A reel tray hangs between the two side rails of a cart, one bracket at each end. Design the bracket. The datum is the middle of the rail's top face.

- The rail is 30 mm square with 2 mm corners and runs front to back. The bracket sits on it, can be eased up and moved along, and lifts off without tools.
- Conductive anti-slip rubber tape, 25 mm wide and 1 mm thick, goes between bracket and rail top.
- The tray's end face is 18.2 mm inboard of the rail's centre. It has two M4 threads 45 mm apart, 12 mm above the tray's underside.
- The tray's underside must be settable at 239, 254 or 269 mm below the rail's top.
- Load: 55 N a bracket.
- The tray must stay square to the rails.
- Static charge must be able to pass. Wiped with isopropanol.
- 2,400 a year.

A saddle with one long leg does this in a single piece: a T cut by laser from 2.5 mm 304 and folded twice, then passivated.

The saddle is 31.4 mm wide inside, 0.7 mm clear on each side of the rail, so it slides and lifts freely. Its top stands 1 mm above the rail to take the tape. Both sides reach 30 mm below the rail's top, so the off-centre load can't roll it off. At 140 mm long it can skew only about 1.4 / 140 = 0.6 degrees.

The inboard side continues as a 60 mm wide arm down to 264 mm. Three pairs of 4.5 mm holes, 45 mm apart, lie at 227, 242 and 257 mm, each 12 mm above a wanted tray height. Inside corners where arm meets saddle have a 5 mm radius.

The load hangs 17 mm from the rail's centre and bends the saddle's top: 55 x 17 / (140 x 2.5² / 6) = 6 MPa, so strength doesn't set the thickness.

CAD program (build123d, mm):

```python
"""Hanger. Straddles a side rail; eased up off its liner, it slides along."""

from build123d import *

TUBE = 30
HANGER_T = 2.5
CLEAR = {3: 3.4, 4: 4.5, 6: 6.6, 8: 9}  # ISO 273 clearance holes
SIDES = (-1, 1)
SADDLE_L, SADDLE_PLAY, ARM_W, ARM_DROP, ARM_R = 140, 0.7, 60, 264, 5
LINER_T = 1
SADDLE_MID, SADDLE_TOP = (TUBE + HANGER_T) / 2 + SADDLE_PLAY, LINER_T + HANGER_T / 2
HANGER_LINE = [(SADDLE_MID, -ARM_DROP), (SADDLE_MID, SADDLE_TOP), (-SADDLE_MID, SADDLE_TOP), (-SADDLE_MID, -TUBE)]
ARM_HOLE_Y, ARM_HOLE_DROPS = 22.5, (227, 242, 257)  # three heights for the rack; it hangs at the middle one


def bent(line, t, *radii):
    """Section of a bent sheet, from the corners of its middle line and, unless they are t, its inside radii."""
    with BuildSketch() as section:
        with BuildLine():
            FilletPolyline(*line, radius=[r + t / 2 for r in radii] or 1.5 * t)
        trace(line_width=t)
    return section.sketch


def hanger_outline(top):
    """The T of saddle and arm, with the saddle reaching up to top."""
    with BuildSketch() as outline:
        with Locations((0, -TUBE)):
            Rectangle(SADDLE_L, TUBE + top, align=(Align.CENTER, Align.MIN))
            Rectangle(ARM_W, ARM_DROP - TUBE, align=(Align.CENTER, Align.MAX))
        fillet(outline.vertices().filter_by_position(Axis.X, -ARM_W / 2, ARM_W / 2), ARM_R)
        with Locations([(i * ARM_HOLE_Y, -drop) for i in SIDES for drop in ARM_HOLE_DROPS]):
            Circle(CLEAR[4] / 2, mode=Mode.SUBTRACT)
    return outline.sketch


with BuildPart() as hanger:
    with BuildSketch(Plane.XZ):
        add(bent(HANGER_LINE, HANGER_T))
    extrude(amount=SADDLE_L / 2, both=True)
    with BuildSketch(Plane.YZ):
        add(hanger_outline(2 * HANGER_T))
    extrude(amount=TUBE, both=True, mode=Mode.INTERSECT)

result = hanger.part
```
